If the controller fails, this part must end the swing of a robot's turret just past 170° to either side, by striking a cast-iron lug on the fixed base. With heights from the base's mounting face and radii from the turning axis, the lug is about 20 mm wide at radius 168, spans radius 159 to 185 and rises from the base's roof at 130 to its top at 150, tied at its inner end to the base's barrel and at its outer end to the pad under the base's lid; the turret's iron rim passes over it with its underside at 152, from radius 156 to 181, and is solid for 24 mm above that. The motor can press with 684 N·m, and an overrun with the arm stretched out brings 56 kg·m² at 210°/s; fitters must be able to renew the part from below, and 3,000 are needed a year.

It should be the cheapest thing in the blow and the first to give, so it is a plain block of mild steel, laser cut from 18 mm plate, drilled and blackened.

Its length of 34 mm sets the angle. Half of that and half of the lug make 27 mm, which at radius 168 is 9.2°, so contact comes at about 170.8°. The block is 18 mm wide and 18 mm high. Let 8 mm into a pocket in the rim, it hangs to height 142 and overlaps the lug by 8 mm. The pocket's walls then take the blow, and one M8 screw through an 8.5 mm hole in the middle keeps the block in.

The motor's push is 684 / 0.168 = 4.1 kN. I estimate that the block's end starts to upset at about 45 kN. A full-speed overrun holds ½ × 56 × 3.67² = 376 J and would crush roughly 8 mm, after which the block is renewed.

That crush is why there is only one screw. Its head hangs below the block from 142 to 134, level with the lug. Two screws, each 8 mm from the middle, would have their heads only 17 − 8 − 6.5 = 2.5 mm behind the block's ends. The lug would then strike a head and bend or shear its screw, and the block could jam in its pocket. In the middle, the head lies 17 − 6.5 = 10.5 mm behind either end. The blow lands 10 mm below the middle of the pocket's wall, and its tilt pulls on that screw with about 45 × 10 / 17 = 26 kN; one of class 12.9 bears 35 kN. The turret's designer is asked for a single M8 thread to match, 14 mm deep, in the middle of the pocket.

The model, in FreeCAD:

```python
"""J1 stop, the way up that it hangs: x and y start at the turning axis, and z = 0 is its underside, at height 142 above the base's mounting face."""

import FreeCAD as App
import Part
from FreeCAD import Vector

STOP_X = -168
STOP_T = 18
STOP_SCREW = Vector(STOP_X, 0, -1)  # in the middle, its head is clear of the lug while an end crushes

plate = Part.makeBox(18, 34, STOP_T, Vector(STOP_X - 9, -17, 0))
plate = plate.makeFillet(3.2, [e for e in plate.Edges if e.BoundBox.ZLength > STOP_T / 2])

# screw hole
plate = plate.cut(Part.makeCylinder(8.5 / 2, STOP_T + 2, STOP_SCREW))

result = plate
Part.show(result)
```
